The fixed end of a lift's rope hangs on a 12 mm stud at the head of a column, and this part holds the stud's free end. A steel bracket, 38 mm high, has a side wall and a back wall that meet in a corner with a 6 mm inside radius. The stud comes through the side wall, 18 mm in front of the back wall and 17 mm above the bracket's lower edge. The rope's eye, about 32 mm across and 9 mm wide, is centred 36 mm from the side wall's inner face and pulls straight down with up to 5.7 kN. Another part of the lift passes 42 mm in front of the back wall. The head stands in rain and dust, and 1,500 are made yearly.

Held by the side wall alone, the stud would be a cantilever: 5.7 kN at 36 mm is 205 N·m, or about 1,200 MPa in a 12 mm rod. It needs a second support just beyond the eye.

A U of 4 mm S235 strip, 40 mm high, gives that. One flange lies on the side wall, the other stands 41 mm further in, and both have a 13 mm hole for the stud. The inner flange takes about 34/41 of the pull, 4.7 kN, which is 98 MPa of bearing pressure. It runs back to the bracket's back wall, where it is welded. The outer flange stops 6 mm short, to clear the bracket's bend. The front joins the two and leaves 2 mm to the passing part. The box is laser-cut, bent twice and drilled, then painted with the bracket.

CAD program (CadQuery, mm):

```python
"""Anchor box.

The origin is on the column's centre line, at the column's front and halfway up the box.
The inner faces of the bracket's side and back walls lie at x = -87 and y = 41, its lower edge at z = -23.
"""

import cadquery as cq

HALF = 97
WALL = 6
COLUMN = 1940
BRACKET_T = 4
BRACKET_R = 6
BRACKET_BACK = 45
HEAD_BOLT = (23, 1914)
ANCHOR_T, ANCHOR_H, ANCHOR_X, ANCHOR_FRONT = 4, 40, -42, 1
ANCHOR_LEFT, ANCHOR_BACK = WALL + BRACKET_T - HALF, BRACKET_BACK - BRACKET_T

blank = (
    cq.Workplane("XY")
    .polyline([
        (ANCHOR_LEFT, ANCHOR_BACK - BRACKET_R),
        (ANCHOR_LEFT, ANCHOR_FRONT),
        (ANCHOR_X, ANCHOR_FRONT),
        (ANCHOR_X, ANCHOR_BACK),
        (ANCHOR_X - ANCHOR_T, ANCHOR_BACK),
        (ANCHOR_X - ANCHOR_T, ANCHOR_FRONT + ANCHOR_T),
        (ANCHOR_LEFT + ANCHOR_T, ANCHOR_FRONT + ANCHOR_T),
        (ANCHOR_LEFT + ANCHOR_T, ANCHOR_BACK - BRACKET_R),
    ])
    .close()
    .extrude(ANCHOR_H / 2, both=True)
    .edges("|Z").edges(">>Y[1]").fillet(ANCHOR_T)  # inside of the bends
    .edges("|Z").edges("<Y").fillet(2 * ANCHOR_T)  # outside of the bends
)

holes = (
    cq.Workplane("YZ", origin=(ANCHOR_LEFT, HEAD_BOLT[0], HEAD_BOLT[1] - COLUMN + ANCHOR_H / 2))
    .circle(13 / 2)
    .extrude(ANCHOR_X - ANCHOR_LEFT)
)

result = blank.cut(holes)
```
